Three planet gears share the load between sun and ring in the 6:1 gear of a robot joint. The joint gives 37 N m at peak and must have very little backlash.
- Sun: 20 teeth, on the main axis. Ring: 100 internal teeth. Both have module 0.5 and 20° pressure angle, and give 0.01 mm of play to each mesh; the total wanted is 0.02 mm.
- The planet's axis lies 15 mm from the main axis.
- It turns on a drawn-cup needle bearing 6 x 10 x 8, which is pressed in and needs a stiff, round seat.
- Steel shims of 12 mm diameter stand at both ends, 9.2 mm apart. End play: 0.1 to 0.3 mm.
- The carrier's pocket has a radius of 11 mm round the planet's axis.
- Peak tooth force: 411 N at the sun and 411 N at the ring, on opposite flanks.
- Speed on its pin: 550 rpm, greased.
- 4,500 a year.

With a 20-tooth sun and 15 mm between axes, the planet has 40 teeth of module 0.5. It is 21 mm over the tips, which leaves 0.5 mm to the carrier's pocket.

Each tooth is bent one way by the sun and the other way by the ring. At peak that is 411/(9 x 0.5 x 0.39) = 234 MPa, with 0.39 as the form factor for 40 teeth. Nitrided 31CrMoV9 suits this reversing load and gives hard flanks. The blank is turned, hobbed and nitrided, and the bore is ground afterwards.

The width of 9 mm leaves 0.2 mm between the shims. It also keeps the 8 mm bearing cup 0.5 mm inside each face, clear of the shims.

The bore is 9.985 mm, so the thin cup is pressed in and takes its roundness from the gear. There are 4.4 mm of steel between bore and tooth roots. The teeth are 0.01 mm thin, this gear's half of the play in each mesh.

The model, in CadQuery:

```python
"""Planet gear."""

from math import acos, cos, degrees, pi, radians, sin, tan
import cadquery as cq


def polar(radius, angle):
    return radius * cos(radians(angle)), radius * sin(radians(angle))


N7 = -0.015
MODULE, PRESSURE_ANGLE = 0.5, 20
PLANET_TEETH = 40
BACKLASH = 0.01
PIN_D = 6
PLANET_W = 9
NEEDLE_BEARING = (PIN_D, 10, 8)


def flank(teeth, backlash, addendum=1, dedendum=1.25):
    """(radius, degrees off the tooth's middle) along an involute flank, from root to tip."""
    pitch = MODULE * teeth / 2
    base, root, tip = pitch * cos(radians(PRESSURE_ANGLE)), pitch - dedendum * MODULE, pitch + addendum * MODULE

    def involute(r):
        angle = acos(min(1, base / r))
        return tan(angle) - angle

    half = (pi * MODULE / 2 - backlash) / (2 * pitch) + involute(pitch)
    start = max(root, base)
    return [(r, degrees(half - involute(r))) for r in sorted({root, start, (start + pitch) / 2, pitch, (pitch + tip) / 2, tip})]


def gear_face(teeth, backlash, addendum=1, dedendum=1.25):
    side = flank(teeth, backlash, addendum, dedendum)
    (root, foot), (tip, _), step = side[0], side[-1], 360 / teeth
    outline = cq.Workplane("XY").moveTo(*polar(root, -foot))
    for i in range(teeth):
        middle = step * i
        rising = [polar(r, middle - a) for r, a in side]
        falling = [polar(r, middle + a) for r, a in reversed(side)]
        if len(side) > 5:  # radial under the base circle
            outline = outline.lineTo(*rising[1])
        outline = (
            outline.spline(rising[-4:], includeCurrent=True)
            .threePointArc(polar(tip, middle), falling[0])
            .spline(falling[1:5], includeCurrent=True)
        )
        if len(side) > 5:
            outline = outline.lineTo(*falling[-1])
        outline = outline.threePointArc(polar(root, middle + step / 2), polar(root, middle + step - foot))
    return outline.close()


planet = (
    gear_face(PLANET_TEETH, BACKLASH)
    .extrude(PLANET_W)
    .faces(">Z")
    .workplane(origin=(0, 0, PLANET_W))
    .hole(NEEDLE_BEARING[1] + N7)
)

result = planet
```
